Four of these cross the front of a toy robot's torso and hold its two rails apart, with the rails' inner faces 45 mm from each other. The datum is the M3 screw through each rail. At the shoulders and the waist a second M3 screw, 10 mm behind it, joins the back frame. At the shoulders the neck support's front face lies 8.7 mm ahead of it, fixed by a central M3 screw. At the waist the datum screw is also the hip: a thigh link 9.6 mm wide turns on it inside the torso, and should stop about 30° forward. A push on the head can bring 7 N fore and aft to the middle. The front should offer the kit's 4 mm holes at 10 mm pitch. Yearly need: 200,000, for indoor play.

A U does all of this in one piece: the web crosses the chest and the flanges lie inside the rails. It is 45 mm over the flanges. The web's outer face is 9.5 mm ahead of the rail screw, so its inner face meets the neck support, and at the waist the same face stops the thigh.

The sheet is stainless steel 430, 0.76 mm thick and 9.6 mm wide, pierced, notched, bent and parted in one die. Treated as a beam on its flanges, the web sees 7 × 44/4 = 77 N·mm. At the 4 mm centre hole that gives about 140 MPa, against a yield of 260 MPa.

The first flange hole is 3.3 mm for the hip's fit and the second is 4 mm. Three 4 mm holes in the web keep the grid open. The inside bend radius is 0.8 mm, about the sheet's thickness.

The model, in FreeCAD:

```python
"""Band. z = 0 is the web's outer face, and z points to the robot's back; the rail screws, the brief's datum, lie at z = 9.5."""

import FreeCAD as App
import Part
from FreeCAD import Vector

PITCH = 10
HOLE = 4
FIT = 3.3  # a hole that turns on its screw or keys a piece on it; it lies under the head or nut
WIDTH = 9.6  # of every strip and bracket
T = 0.76  # all strips and brackets
BEND_R = 0.8
BAND = (45, 9.5, [FIT, HOLE], [HOLE] * 3)  # its web stops the thighs' forward swing


def row(count):
    """Places of so many holes on the pitch, centred on 0."""
    return [(k - (count - 1) / 2) * PITCH for k in range(count)]


def rounded_box(width, height, z, radius):
    """A box centred on x and y, with its edges along y rounded."""
    box = Part.makeBox(width, 2 * WIDTH, height, Vector(-width / 2, -WIDTH, z))
    return box.makeFillet(radius, [e for e in box.Edges if e.BoundBox.YLength > WIDTH])


def u_bracket(width, first, flange_holes, web_holes):
    """The web lies on z = 0 along x, and both flanges stand up."""
    last = first + (len(flange_holes) - 1) * PITCH
    height = last + WIDTH / 2
    outer = rounded_box(width, 2 * height, 0, BEND_R + T)
    inner = rounded_box(width - 2 * T, 2 * (height - T), T, BEND_R)

    # outline of the flanges, seen along x
    r = WIDTH / 2
    a = Vector(-width, -r, last)
    b = Vector(-width, -r, -r)
    c = Vector(-width, r, -r)
    d = Vector(-width, r, last)
    outline = Part.Wire([
        Part.LineSegment(a, b).toShape(),
        Part.LineSegment(b, c).toShape(),
        Part.LineSegment(c, d).toShape(),
        Part.Arc(d, Vector(-width, 0, height), a).toShape(),
    ])
    strip = Part.Face(outline).extrude(Vector(2 * width, 0, 0))
    bracket = outer.cut(inner).common(strip)

    for k, hole in enumerate(flange_holes):
        place = Vector(-width, 0, first + k * PITCH)
        bracket = bracket.cut(Part.makeCylinder(hole / 2, 2 * width, place, Vector(1, 0, 0)))
    for x, hole in zip(row(len(web_holes)), web_holes):
        bracket = bracket.cut(Part.makeCylinder(hole / 2, 3 * T, Vector(x, 0, -T)))
    return bracket


result = u_bracket(*BAND)
Part.show(result)
```
